Steam must not escape between a rice hopper and its inner lid, and this seal closes the gap. It touches food vapour at up to 100 °C, and comes off by hand for washing.

It sits on the inner lid's flange, a rounded rectangle of 316 x 396 mm, corners R33, 2 mm thick. Take the flange's underside as datum. The hopper's flat brim lies 3.5 mm below it when cold and 2.3 mm when hot. The brim reaches from 294 x 374 inside to 320 x 400 outside, on the same centre.

The seal must close over that whole range, and must not hold the lid up. Nothing else may fasten it. One per machine, 2,000 a year.

The gap changes by 1.2 mm between cold and hot, so a solid ring would either leak cold or prop the lid up hot. A thin lip follows the change with little force.

Food-grade silicone stands the steam, and stretches enough to do without fasteners. The outer part is a channel with 1.2 mm walls, pulled over the flange's edge and reaching 3 mm over it all round. From its underside a lip points down and inward, 5.4 mm in for 4.3 mm down. Measured square to its slope it is only about 0.75 mm thick.

Free, its edge hangs 5.5 mm below the datum. The brim therefore bends it by 2 mm when cold and 3.2 mm when hot, and it always lands on the flat. Compression moulding suits the undercut channel, since the soft ring is simply stripped off its plug.

The ring grips because it is moulded 3% smaller than the flange, with a groove of 306 x 384 mm and corners R32. A groove of exactly the flange's size would not hold, since silicone swells more with heat than the polypropylene flange: over 80 K by about 1%, or 14 mm on the 1,367 mm round the edge. That slack could let a long side drop out of its 3 mm hold. The smaller ring stays stretched by about 2% when hot.

The stretch also sets how low the lip hangs. At the corners its edge runs at about R26, and a stretch of 3% pulls it inward there by up to 0.8 mm. A lip that hung only 4 mm below the datum, with the same reach, would be 6.1 mm long, so 0.7 mm would lay it flat: cold, it would rise off the brim at the corners. With the edge at 5.5 mm, the same pull lifts it by about 1.3 mm, against 2 mm of overlap when cold. Hot, the brim bends it by 3.2 mm, and that takes some 3 N all round, about a fifth of the lid's weight.

CAD program (FreeCAD, mm):

```python
"""Gasket. A channel that is stretched over the inner lid's flange, and a lip so thin that the lid's weight bends it.
The flange's underside, the brief's datum, lies at z = 560, and the ring's middle at x = 0, y = 15. It is drawn free, as moulded."""

import FreeCAD as App
import Part
from FreeCAD import Vector

Z = Vector(0, 0, 1)
INNER_LID_Z = 560
FLANGE_OUT, FLANGE_T, GASKET_T, LIP_LOW, LIP_REACH = 8, 2, 1.2, 554.5, 5.4  # the hopper's brim bends the lip up by 2 when cold and 3.2 when hot
MOUTH = (145, -169, 199)  # 2 to 3 inside the brim's inner edge: the groove is 306 x 384, and the flange of 316 x 396 stretches it by 3 %
MOUTH_R = 24


def oblong(half, front, rear, r, z, inset=0):
    """A wire around a rectangle with rounded corners."""
    r = max(r - inset, 0.5)
    x, y0, y1 = half - inset, front + inset, rear - inset
    return Part.Wire([
        Part.makeLine(Vector(x, y0 + r, z), Vector(x, y1 - r, z)),
        Part.makeCircle(r, Vector(x - r, y1 - r, z), Z, 0, 90),
        Part.makeLine(Vector(x - r, y1, z), Vector(r - x, y1, z)),
        Part.makeCircle(r, Vector(r - x, y1 - r, z), Z, 90, 180),
        Part.makeLine(Vector(-x, y1 - r, z), Vector(-x, y0 + r, z)),
        Part.makeCircle(r, Vector(r - x, y0 + r, z), Z, 180, 270),
        Part.makeLine(Vector(r - x, y0, z), Vector(x - r, y0, z)),
        Part.makeCircle(r, Vector(x - r, y0 + r, z), Z, 270, 360),
    ])


def mouth(z, inset=0):
    return oblong(*MOUTH, MOUTH_R, z, inset)


def block(z, inset, height):
    return Part.Face(mouth(z, inset)).extrude(Z * height)


def lip_body(inset):
    """The cone of the gasket's lip, which points down and inward."""
    return Part.makeLoft([mouth(LIP_LOW, inset + 1 - FLANGE_OUT + LIP_REACH), mouth(INNER_LID_Z - GASKET_T, inset + 1 - FLANGE_OUT)], True, True)


gasket = block(INNER_LID_Z - GASKET_T, -FLANGE_OUT - GASKET_T, FLANGE_T + 2 * GASKET_T)
gasket = gasket.cut(block(INNER_LID_Z, -FLANGE_OUT, FLANGE_T))
gasket = gasket.cut(block(INNER_LID_Z - GASKET_T, 3 - FLANGE_OUT, FLANGE_T + 2 * GASKET_T))
gasket = gasket.fuse(lip_body(0).cut(lip_body(GASKET_T))).removeSplitter()

result = gasket
Part.show(result)
```
